- Turning body of a two-armed robot; 200 a year.
- Datum: waist axis, z = 0 at the seam with the pedestal; x forward.
- Waist plate below: 146 mm across, top at z = 31, with a 6 mm dowel at x = 63. Ten M6 threads on a 118 mm circle, 22° apart, centred on the rear. Its M4 grease inlet (left, +y) and vent (right) open in its rim at z = 22 and must be reachable.
- Two shoulder actuators on a cross axis at x = 150, z = 170. They seat at y = ±71 facing outward; body 95 mm, flange 115 mm, six M5 on a 106 mm circle, a 5 mm pin. They reach 50 mm inward. The turning shoulder plates start at y = ±110.
- On top, at z = 260: two M8 lifting eyes 110 mm apart, which lift the 111 kg robot, and two M5 camera screws 44 mm apart.
- Two cable trunks come up the middle; their plugs must be reachable.
- Loads: 430 N m round the waist, 217 N m at each shoulder.

The shoulders sit ahead of the waist, so the body is a hollow neck that leans forward into a cross barrel. A cored sand casting makes that in one piece. A356 keeps the turning mass low, and 200 a year doesn't justify a metal mould.

It is machined mainly at the waist seat, both shoulder seats, the top pad and the hatch. The upper neck's side walls are 8 mm thick. At the shoulders the ledges are 11 mm, so the M5 threads go right through with 2.2 diameters of grip.

The waist screws stand in wells, which a key enters straight from above. Taking two thirds of full preload under heads on aluminium, they pass 10 × 9.7 kN × 0.15 × 59 mm / 1.4 = 610 N m by friction, against 430.

A sloping hatch in the neck's back opens onto the plugs, with cast posts below it for cable bars and earth screws.

CAD program (build123d, mm):

```python
"""Torso."""

import math
from collections import namedtuple
from dataclasses import dataclass
from functools import cache
from build123d import *

SEAM_HEIGHT, SHOULDER_HEIGHT, TOP_HEIGHT = 730, 900, 990
SHOULDER_AHEAD = 150
PITCH = {2: 0.4, 2.5: 0.45, 3: 0.5, 4: 0.7, 5: 0.8, 6: 1, 8: 1.25, 10: 1, 12: 1, 14: 1, 20: 1.5}
CLEARANCE = {2: 2.4, 2.5: 2.9, 3: 3.4, 4: 4.5, 5: 5.5, 6: 6.6}
COUNTERBORE = {3: 6.5, 4: 8, 5: 10, 6: 11}
STOCK = 2
LEAD_IN = 0.5
PILOT = 2
DOWEL = 6
DOWEL_PROUD = 5
ZERO_HOLE, ZERO_DEPTH, ZERO_INSET = 3, 3, 7  # a two-pin gauge across each seam finds the joint's zero
Sensor = namedtuple("Sensor", "pole tracks package")  # width of a pole, from master to nonius track, side of the chip
SENSORS = {"iC-MU": Sensor(1.28, 3.6, 5), "iC-MU150": Sensor(1.5, 3.6, 5), "iC-MU200": Sensor(2, 4, 7)}


@dataclass(frozen=True)
class Actuator:
    """One size of hollow actuator. Its axis is z, the output looks along +z, and z = 0 is the face that it is bolted down on."""
    name: str
    od: float
    body: float
    flange: float
    web: float
    bolt: float
    bolts: int
    bolt_circle: float
    gear_size: int
    gear_length: float
    output_d: float
    output_circle: float
    output_screws: int
    wave_d: float
    wave_width: float
    shaft: float
    bore: float
    tube_wall: float
    collar_d: float
    collar: float
    plug_circle: float
    small_screw: float
    bearing: str
    bearing_od: float
    bearing_width: float
    seal_od: float
    seal_width: float
    stator_od: float
    rotor_od: float
    stack: float
    winding: float
    brake_length: float
    watts: int
    rpm: int
    amps: float
    wire: str
    brake_torque: float
    gear_grams: int
    sensor: str
    pole_pairs: int

    pin = property(lambda a: min(a.bolt, 5))
    pin_angle = property(lambda a: 180 / a.bolts)
    gear_face = property(lambda a: a.flange + a.gear_length)
    output = property(lambda a: a.gear_face + CARRIER)
    ring_top = property(lambda a: a.gear_face - PILOT - 1 - a.bolt)
    collar_top = property(lambda a: a.gear_face - 1 - a.wave_width)
    hub_od = property(lambda a: a.bearing_od + 4)
    hub_front = property(lambda a: a.collar_top - a.collar - 1)
    hub_rear = property(lambda a: CORE_FRONT - 4)
    rear_seat = property(lambda a: a.hub_rear + a.bearing_width + BEARING_GAP)
    seal_seat = property(lambda a: a.hub_front - a.bearing_width - 0.5 - a.seal_width)
    nose = property(lambda a: a.gear_face - 0.5)
    land_d = property(lambda a: a.shaft - LAND_RELIEF)
    yoke_bore = property(lambda a: a.shaft - 1.5)
    tail_d = property(lambda a: a.shaft - 2)
    core_rear = property(lambda a: CORE_FRONT - a.stack)
    yoke_od = property(lambda a: a.hub_od + 4)
    frame_rear = property(lambda a: a.core_rear - a.winding - 2)
    lining_front = property(lambda a: a.frame_rear - 1)
    yoke_rear = property(lambda a: a.lining_front - LINING - 1)
    brake_rear = property(lambda a: a.frame_rear - a.brake_length)
    board_seat = property(lambda a: a.brake_rear - 1.5)
    disc_face = property(lambda a: a.board_seat - BOARD_THICKNESS - SENSOR_HEIGHT - AIR_GAP)
    shaft_rear = property(lambda a: a.disc_face - DISC_THICKNESS)
    track_r = property(lambda a: a.pole_pairs * SENSORS[a.sensor].pole / math.pi)
    sensor_r = property(lambda a: a.track_r - SENSORS[a.sensor].tracks / 2)
    disc_d = property(lambda a: round(2 * a.track_r + 3.6))
    rear = property(lambda a: a.brake_rear - CAP_HEIGHT)
    tie_circle = property(lambda a: (a.body + a.stator_od) / 2)
    board_r = property(lambda a: a.stator_od / 2 - 1)
    board_bore = property(lambda a: round(2 * a.sensor_r - 1.4 * SENSORS[a.sensor].package))
    board_spread = property(lambda a: math.degrees(BOARD_ARC / (a.board_r - BOARD_HOLE_INSET)))
    socket_r = property(lambda a: a.stator_od / 2 - 4.5)
    tube_od = property(lambda a: a.bore - 1)
    tube_length = property(lambda a: a.gear_face + BUSH_SOCKET - 0.5 - (a.rear - 1))
    abutment = property(lambda a: a.shaft / 2 + 1)
    bush_d = property(lambda a: a.bore + 5)
    bush_flange_d = property(lambda a: a.shaft + 3)
    grease_circle = property(lambda a: a.wave_d - 2)
    fixed_pin = property(lambda a: circle_of(a.bolt_circle, 1, a.pin_angle))
    output_spots = property(lambda a: circle_of(a.output_circle, a.output_screws, OUTPUT_SCREW_ANGLE))
    output_pin = property(lambda a: circle_of(a.output_circle, 1, OUTPUT_PIN_ANGLE))
    grease_spots = property(lambda a: circle_of(a.grease_circle, 2, GREASE_ANGLE))


WAIST = Actuator("Waist", od=142, body=118, flange=10, web=5, bolt=6, bolts=8, bolt_circle=131,
                 gear_size=32, gear_length=42, output_d=112, output_circle=98, output_screws=8, wave_d=80, wave_width=13,
                 shaft=45, bore=39, tube_wall=1, collar_d=62, collar=7, plug_circle=54, small_screw=3,
                 bearing="6809", bearing_od=58, bearing_width=7, seal_od=55, seal_width=4,
                 stator_od=102, rotor_od=72, stack=20, winding=5, brake_length=18,
                 watts=750, rpm=3700, amps=4.4, wire="AWG20", brake_torque=2, gear_grams=2950, sensor="iC-MU150", pole_pairs=64)
SHOULDER = Actuator("Shoulder", od=115, body=95, flange=7, web=3, bolt=5, bolts=6, bolt_circle=106,
                    gear_size=25, gear_length=34, output_d=90, output_circle=78, output_screws=8, wave_d=63, wave_width=10,
                    shaft=35, bore=29, tube_wall=1, collar_d=50, collar=6, plug_circle=43, small_screw=3,
                    bearing="6807", bearing_od=47, bearing_width=7, seal_od=42, seal_width=4,
                    stator_od=82, rotor_od=60, stack=16, winding=4, brake_length=14,
                    watts=500, rpm=4100, amps=2.9, wire="AWG22", brake_torque=1.3, gear_grams=1500, sensor="iC-MU", pole_pairs=64)
CORE_FRONT = -1
AIR_GAP = 0.4
LINING = 3
PIN_HEIGHT = 3
CAP_HEIGHT = 10
BUSH_SOCKET = 3
CARRIER = 2
OUTPUT_SCREW_ANGLE, OUTPUT_PIN_ANGLE, GREASE_ANGLE = 15, 168, 90
LAND_RELIEF = 0.2
GREASE_SCREW = 4
GREASE_WINDOW = 7.9
GREASE_Z = 3
BEARING_GAP = 0.5  # each side of the rear bearing's inner ring, to the frame and to the yoke
BOARD_THICKNESS = 1.6
BOARD_ARC = 44
BOARD_HOLE_INSET = 4
SENSOR_HEIGHT, DISC_THICKNESS = 1, 2
EARTH_SCREW = 4


def mirrored(*spots):
    return tuple((x, way * y) for x, y in spots for way in ((1, -1) if y else (1,)))


BAR_PITCH = 32
BAR_SCREW = 3
POST_D = 9
WAIST_SEAT = 695
LUG_HOLE = 8
BARREL_Z, PAD_Z = SHOULDER_HEIGHT - SEAM_HEIGHT, TOP_HEIGHT - SEAM_HEIGHT
BARREL_END, BARREL_BLEND, LIFT_SEAT, LIFT_LEDGE = 109, 16, 71, 11
LIFT_LEDGE_R, LIFT_LEDGE_SLOPE = 62, 30  # the ledge's flank toward the neck
BARREL = ((84, 0), (84, 2), (81, 96), (80, 97), (79.5, 106, 2), (72, 106), (71, 111))  # (radius, y)
BARREL_ROOM = ((75, 0), (74, 60, 4), (45.5, 60), (45.5, 73), (73, 73, 4), (73, 99, 4), (57, 99), (57, 112))
SKIRT_R, SKIRT_TOP, WAIST_PLATE_D, TORSO_SEAT, TORSO_BORE = 82.5, 42, 146, 31, 70
NECK = ((36, -72, 74, 72, 2), (50, -72, 101, 72, 2.2), (66, -70, 122, 72.5, 2.5), (84, -58, 142, 73, 2.7), (104, -37, 160, 73, 2.9),
        (128, -9, 175, 73, 3), (154, 22, 185, 73, 3), (180, 53, 192, 73, 3), (206, 84, 198, 73, 3))  # z, rear, front, half width, fullness
NECK_ROOM = ((44, -50, 78, 50, 2.4), (56, -50, 98, 51, 2.5), (70, -49, 116, 52, 2.6), (86, -41, 133, 55, 2.7), (104, -22, 148, 60, 2.9),
             (128, 5, 162, 65, 3), (154, 35, 172, 65, 3), (180, 66, 180, 65, 3), (200, 90, 186, 65, 3))
TORSO_CIRCLE, TORSO_DOWEL, TORSO_ANGLES = 118, 63, tuple(180 + 22 * (k - 4.5) for k in range(10))
HATCH_LEAN, HATCH_CENTRE, HATCH_WIDTH, HATCH_LENGTH, HATCH_RIM = 40, (6, 0, 143), 100, 70, 12
HATCH_SCREWS = mirrored((60, 41), (10, 44), (-35, 27))
PAD = (80, 160)
EYE_PITCH, EYE_THREAD, CAMERA_SCREW_PITCH = 110, 8, 44
TORSO_BARS, TORSO_BAR_DEPTH, TORSO_EARTHS = (-27, 52), 72, mirrored((-16, 28))  # along the hatch and under it; the arms' plugs lie between the bars


def polar(radius, angle):
    return radius * math.cos(math.radians(angle)), radius * math.sin(math.radians(angle))


def circle_of(diameter, count, start=0):
    return [polar(diameter / 2, start + 360 * k / count) for k in range(count)]


def level(z, way=1):
    """A face square to z that looks up or down."""
    return Plane((0, 0, z), x_dir=(1, 0, 0), z_dir=(0, 0, way))


def broken(points, rounded=False):
    """A polygon; a third number chamfers that corner, or rounds it."""
    with BuildSketch() as sketch:
        with BuildLine():
            Polyline(*[p[:2] for p in points], close=True)
        make_face()
        for x, y, size in (p for p in points if len(p) == 3):
            (fillet if rounded else chamfer)(sketch.vertices().sort_by_distance((x, y, 0))[0], size)
    return sketch.face()


def half_section(points, rounded=False):
    """The (radius, z) outline of a round piece."""
    return Plane.XZ * broken(points, rounded)


def belt(arcs, grow=0.0, z=0.0):
    """The face inside a run of arcs and their common tangents, anticlockwise."""
    arcs = [(Vector(x, y, z), r + grow) for x, y, r in arcs]
    normals = []
    for (a, ra), (b, rb) in zip(arcs, arcs[1:] + arcs[:1]):
        normals.append(math.degrees(math.atan2((b - a).Y, (b - a).X) - math.acos((ra - rb) / (b - a).length)))
    edges = []
    for k, (centre, r) in enumerate(arcs):
        start, stop, (after, r_after) = normals[k - 1], normals[k], arcs[(k + 1) % len(arcs)]
        sweep_angle = (stop - start) % 360 if r > 0 else -((start - stop) % 360)
        edges.append(Edge.make_three_point_arc(*[centre + polar(r, start + sweep_angle * t) for t in (0, 0.5, 1)]))
        edges.append(Edge.make_line(centre + polar(r, stop), after + polar(r_after, stop)))
    return Face(Wire(edges))


def oval(z, rear, front, half, fullness, middle=None):
    """A level section; fullness 2 is an ellipse, more is squarer; (front, rear) if they differ."""
    middle = (rear + front) / 2 if middle is None else middle
    powers = fullness if isinstance(fullness, tuple) else (fullness, fullness)
    points = []
    for c, s in circle_of(2, 36):
        reach, n = (front - middle, powers[0]) if c > 0 else (middle - rear, powers[1])
        r = (abs(c) ** n + abs(s) ** n) ** (-1 / n)
        points.append(Vector(middle + reach * r * c, half * r * s, z))
    return Face(Wire([Edge.make_spline(points, periodic=True, parameters=list(range(37)))]))


@dataclass
class Cut:
    """Round features sunk from a plane that looks out of the metal.
    drill, "tap through" and "ream through" pass a wall; tap, ream and "ream to depth" are blind; spot has a flat floor; bore and seat (H7) open out a cast hole of diameter core.
    way: how deep a blind thread's drill goes, if not the usual run-out; point: the angle of its tip."""
    kind: str
    plane: Plane
    d: float
    depth: float
    spots: tuple = ((0, 0),)
    core: float = 0
    way: float = 0
    point: float = 140

    places = property(lambda c: [c.plane.location * Pos(x, y) for x, y in c.spots])
    drill = property(lambda c: c.d - PITCH[c.d] if "tap" in c.kind else round(c.d - 0.2, 1) if "ream" in c.kind else c.d)
    drilled = property(lambda c: c.way or c.depth + (2.5 * PITCH[c.d] if c.kind == "tap" else 1 if c.kind == "ream" else 0))


def machine(cuts):
    """Takes the features out of the part that is being built."""
    for cut in cuts.values():
        r, outline = cut.d / 2, [(0, 0), (cut.d / 2, 0)]
        if cut.kind == "seat":
            outline[1:] = [(r + LEAD_IN, 0), (r, -LEAD_IN)]
        outline.append((r, -cut.depth))
        if cut.kind in ("tap", "ream"):
            outline += [(cut.drill / 2, -cut.depth), (cut.drill / 2, -cut.drilled), (0, -cut.drilled - cut.drill / 2 / math.tan(math.radians(cut.point / 2)))]
        else:
            outline.append((0, -cut.depth))
        with Locations(*cut.places):
            add(Solid.revolve(Face(Wire.make_polygon([(x, 0, z) for x, z in outline])), 360, Axis.Z), mode=Mode.SUBTRACT)


def bolting_cuts(a, face, wall):
    """What a housing needs under an actuator's flange."""
    through = wall <= 2.5 * a.bolt
    return {"pilot bore": Cut("seat", face, a.body, wall, core=a.body - 2 * STOCK),
            "actuator threads": Cut("tap through" if through else "tap", face, a.bolt, wall if through else 2 * a.bolt + 1, circle_of(a.bolt_circle, a.bolts)),
            "actuator pin hole": Cut("ream through" if through else "ream", face, a.pin, wall if through else PIN_HEIGHT + 1, a.fixed_pin)}


def radial_face(radius, angle, z):
    """A face that looks away from the z axis."""
    return Plane((*polar(radius, angle), z), x_dir=(0, 0, 1), z_dir=(*polar(1, angle), 0))


def zero_hole(face):
    return Cut("ream to depth", face.offset(0.5), ZERO_HOLE, ZERO_DEPTH)


def grease_face(output, radius, side):
    return Plane(output.location * radial_face(radius, side * GREASE_ANGLE, GREASE_Z).location)


def grease_windows(output, outside, inside, side=1):
    """Holes in a skirt, through which the inlet and the vent of the plate inside it are reached."""
    return {f"{name} window": Cut("drill", grease_face(output, outside, way), d, outside - inside + 0.5)
            for name, d, way in (("grease port", GREASE_WINDOW, side), ("grease vent", CLEARANCE[GREASE_SCREW], -side))}


BAR_HOLES = mirrored((0, BAR_PITCH / 2))


@dataclass(frozen=True)
class Plate:
    actuator: Actuator
    d: float
    thickness: float
    screw: float
    spots: tuple
    dowel: tuple
    ring_d: float = 0  # a rim that shows between the two links
    grease_side: int = 1
    blind: float = 0  # depth of ring threads that must stop short of the pilot


WAIST_PLATE = Plate(WAIST, WAIST_PLATE_D, SEAM_HEIGHT + TORSO_SEAT - WAIST_SEAT - WAIST.output, 6, tuple(polar(TORSO_CIRCLE / 2, angle) for angle in TORSO_ANGLES), (TORSO_DOWEL, 0), blind=9.5)
HATCH = Plane(HATCH_CENTRE, x_dir=Vector(1, 0, 0).rotate(Axis.Y, -HATCH_LEAN), z_dir=Vector(0, 0, 1).rotate(Axis.Y, -HATCH_LEAN))
TORSO_BAR_FACE = HATCH.offset(-TORSO_BAR_DEPTH)
TORSO_POSTS = tuple((x, y) for x in TORSO_BARS for _, y in BAR_HOLES)
SHOULDER_LINE = Axis((SHOULDER_AHEAD, 0, BARREL_Z), (0, 1, 0))


def barrel_section(points):
    return Plane.XY.offset(BARREL_Z) * (Pos(SHOULDER_AHEAD, 0) * broken([
        (0, -points[-1][1]), *[(-r, -y, *corner) for r, y, *corner in points[:0:-1]], *[(-r, *rest) for r, *rest in points], (0, points[-1][1])], rounded=True))


def barrel_face(y, side):
    """A face square to the shoulder line; its x points down the neck."""
    return Plane((SHOULDER_AHEAD, side * y, BARREL_Z), x_dir=-HATCH.x_dir, z_dir=(0, side, 0))


def hatch_outline(grow=0.0, z=0.0, drafted=False):
    corner = HATCH_RIM + 6
    x, y = HATCH_LENGTH - corner, HATCH_WIDTH / 2 - corner
    return belt([(0, 0, HATCH_WIDTH / 2), (x, -y, corner), *[(x + 1, 0, corner)] * drafted, (x, y, corner)], grow, z)


@cache
def torso_skin():
    """As cast; it parts at y = 0."""
    with BuildPart() as skin:
        loft([oval(*row) for row in NECK])
        revolve(barrel_section(BARREL), SHOULDER_LINE)
        fillet(skin.edges(Select.NEW), BARREL_BLEND)
        revolve(half_section([(0, 1 - STOCK), (SKIRT_R, 1 - STOCK), (SKIRT_R, SKIRT_TOP - 2, 3), (60, SKIRT_TOP + 3), (0, SKIRT_TOP + 3)], rounded=True), Axis.Z)
        loft([HATCH.location * hatch_outline(grow, z, drafted=True) for grow, z in ((0, STOCK), (9, -34))])
        with BuildSketch(level(PAD_Z - 24)):
            with Locations((SHOULDER_AHEAD, 0)):
                Ellipse(PAD[0] / 2, PAD[1] / 2)
        extrude(amount=30)
        ridge = [(0, PAD_Z + STOCK + 1.5), (PAD[1], PAD_Z + STOCK - 2), (PAD[1], PAD_Z + 20), (-PAD[1], PAD_Z + 20), (-PAD[1], PAD_Z + STOCK - 2)]
        extrude(Plane.YZ * broken(ridge), amount=2 * SHOULDER_AHEAD, dir=(1, 0, 0), mode=Mode.SUBTRACT)
    return skin.part


@cache
def torso_room():
    skirt = WAIST_PLATE_D / 2 - STOCK
    with BuildPart() as room:
        loft([oval(*row) for row in NECK_ROOM])
        with BuildSketch(*[barrel_face(LIFT_SEAT - LIFT_LEDGE, side) for side in (1, -1)]):  # the ledges keep their thickness round the lift actuators' threads
            Circle(LIFT_LEDGE_R)
        extrude(amount=LIFT_LEDGE, taper=-LIFT_LEDGE_SLOPE, mode=Mode.SUBTRACT)
        revolve(barrel_section(BARREL_ROOM), SHOULDER_LINE)
        extrude(HATCH.location * hatch_outline(-HATCH_RIM, STOCK + 1), amount=40, dir=-HATCH.z_dir)
        with BuildSketch(TORSO_BAR_FACE.offset(1)):  # posts for the cable bars and the earth screws
            with Locations(*TORSO_POSTS, *TORSO_EARTHS):
                Circle(POST_D / 2)
        extrude(amount=-70, mode=Mode.SUBTRACT)
        revolve(half_section([(0, -2), (skirt, -2), (skirt, TORSO_SEAT - STOCK), (TORSO_BORE / 2, TORSO_SEAT - STOCK), (TORSO_BORE / 2, 50), (0, 50)]), Axis.Z)
        with BuildSketch(level(SKIRT_TOP)):  # bosses round the deep screw seats
            with Locations(*WAIST_PLATE.spots):
                Circle(COUNTERBORE[6] / 2 + 4)
        extrude(amount=100, mode=Mode.SUBTRACT)
    return room.part


def torso_cuts():
    cuts = {"skirt face": Cut("bore", level(-STOCK, -1), 2 * SKIRT_R + 4, STOCK + 1, core=WAIST_PLATE_D - 2 * STOCK),
            "plate seat": Cut("seat", level(1, -1), WAIST_PLATE_D, TORSO_SEAT - 1, core=TORSO_BORE),
            "ring screw seats": Cut("spot", level(SKIRT_TOP + 100), COUNTERBORE[6], 100, WAIST_PLATE.spots),
            "ring holes": Cut("drill", level(TORSO_SEAT, -1), CLEARANCE[6], SKIRT_TOP + 2 - TORSO_SEAT, WAIST_PLATE.spots),
            "eye threads": Cut("tap through", level(PAD_Z), EYE_THREAD, 16.5, [(SHOULDER_AHEAD, way * EYE_PITCH / 2) for way in (1, -1)]),
            "pad threads": Cut("tap", level(PAD_Z), 5, 10, [(SHOULDER_AHEAD, way * CAMERA_SCREW_PITCH / 2) for way in (1, -1)]),
            "hatch threads": Cut("tap", HATCH, 4, 7.5, HATCH_SCREWS),
            "post faces": Cut("spot", TORSO_BAR_FACE.offset(1), POST_D + 1, 1, (*TORSO_POSTS, *TORSO_EARTHS)),
            "post threads": Cut("tap", TORSO_BAR_FACE, BAR_SCREW, 5, TORSO_POSTS),
            "earth threads": Cut("tap", TORSO_BAR_FACE, EARTH_SCREW, 8, TORSO_EARTHS),
            **grease_windows(level(TORSO_SEAT - WAIST_PLATE.thickness), SKIRT_R, WAIST_PLATE_D / 2),
            "dowel hole": Cut("ream to depth", level(TORSO_SEAT, -1), DOWEL, DOWEL_PROUD + 1.5, (WAIST_PLATE.dowel,)),
            "waist zero hole": Cut("ream to depth", radial_face(SKIRT_R, 0, TORSO_SEAT), LUG_HOLE, 5)}
    for name, side in (("left", 1), ("right", -1)):
        cuts[f"{name} end face"] = Cut("bore", barrel_face(BARREL_END + STOCK, side), 150, STOCK, core=SHOULDER.od - 1)
        cuts[f"{name} gear room"] = Cut("bore", barrel_face(BARREL_END, side), SHOULDER.od + 3, BARREL_END - LIFT_SEAT, core=SHOULDER.body - 2 * STOCK)
        cuts[f"{name} zero hole"] = zero_hole(Plane((SHOULDER_AHEAD + BARREL[3][0], side * (BARREL_END - ZERO_INSET), BARREL_Z), z_dir=(1, 0, 0)))
        cuts |= {f"{name} {what}": cut for what, cut in bolting_cuts(SHOULDER, barrel_face(LIFT_SEAT, side), LIFT_LEDGE).items()}
    return cuts


with BuildPart() as torso:
    add(torso_skin())
    add(torso_room(), mode=Mode.SUBTRACT)
    split(bisect_by=level(PAD_Z), keep=Keep.BOTTOM)
    extrude(HATCH.location * hatch_outline(2), amount=20, dir=HATCH.z_dir, mode=Mode.SUBTRACT)
    machine(torso_cuts())

result = torso.part
```
